Two smooth signal conduits run side by side along a robot arm and need holding down between their ends.

Interfaces, with z = 0 on the groove's floor and y = 0 midway between the conduits:
- conduits of 11 mm diameter, centred at y = ±6, lying on the floor;
- the floor is a 5 mm aluminium wall with two 9 mm holes at y = ±11.9;
- behind the wall, space is free out to y = ±17.5;
- the groove is 40 mm wide at its floor and 17 mm deep.

The part only resists the conduits' spring and vibration. It is fitted from outside, after the arm has been closed. 300 a year.

Once the arm is closed, nobody can reach behind the wall, so the clip has to lock itself from the front. It is a bow with two legs that snap into the holes.

The bow is 4 mm thick and 11 mm wide. Inside it measures 23.2 × 11.1 mm, 0.1 mm more than the conduits on each side and above, so they don't get crushed. They aren't held tight: the bow can lift 0.4 mm before its barbs catch, which gives them 0.5 mm upwards, and with the gap between them they have 1.2 mm sideways in all. They can rattle a little, but they stay down in the groove. At 15.1 mm high it stays under the groove's edge.

Each leg is 5 mm wide and ends in a sloped barb that reaches 1.1 mm outwards and catches 0.4 mm behind the wall. The legs bend inwards to enter, where the 9 mm hole leaves room. PA12 is tough enough for a snap, and the clip is printed lying on its side, so the layers run along the legs and not across them.

The part in OpenSCAD (millimetres):

```openscad
// Conduit clip. Stands on the groove's floor, z = 0; its legs snap into the holes in that wall.

$fn = 96;

FRONT_FLOOR = 40;
SPINE_WALLS = [5, 2.5];
SLEEVING = 11;
SLEEVING_AT = [FRONT_FLOOR + SLEEVING / 2, 6];
CLIP_WIDTH = 11;
CLIP_WALL = 4;
CLIP_LEG_WIDTH = 5;
CLIP_BARB = 1.1;

inner = SLEEVING_AT[1] + SLEEVING / 2 + 0.1;
top = SLEEVING + 0.1;
outer = inner + CLIP_WALL;
catch = -SPINE_WALLS[0] - 0.4;
eps = 0.01;

module rounded_rectangle(width, height, radius) {
    offset(r = radius)
        square([width - 2 * radius, height - 2 * radius], center = true);
}

module arch() {
    intersection() {
        difference() {
            rounded_rectangle(2 * outer, 2 * (top + CLIP_WALL), SLEEVING / 2 + CLIP_WALL);
            rounded_rectangle(2 * inner, 2 * top, SLEEVING / 2);
        }
        translate([-outer - 1, 0])
            square([2 * outer + 2, top + CLIP_WALL + 1]);
    }
}

// The leg reaches eps into the arch's wall.
module leg() {
    polygon([
        [inner, eps],
        [inner, catch - 4],
        [outer - 0.8, catch - 4],
        [outer + CLIP_BARB, catch - 0.7],
        [outer + CLIP_BARB, catch],
        [outer, catch],
        [outer, eps]
    ]);
}

rotate([90, 0, 90]) {
    linear_extrude(CLIP_WIDTH, center = true)
        arch();
    for (side = [0, 1])
        mirror([side, 0, 0])
            linear_extrude(CLIP_LEG_WIDTH, center = true)
                leg();
}
```
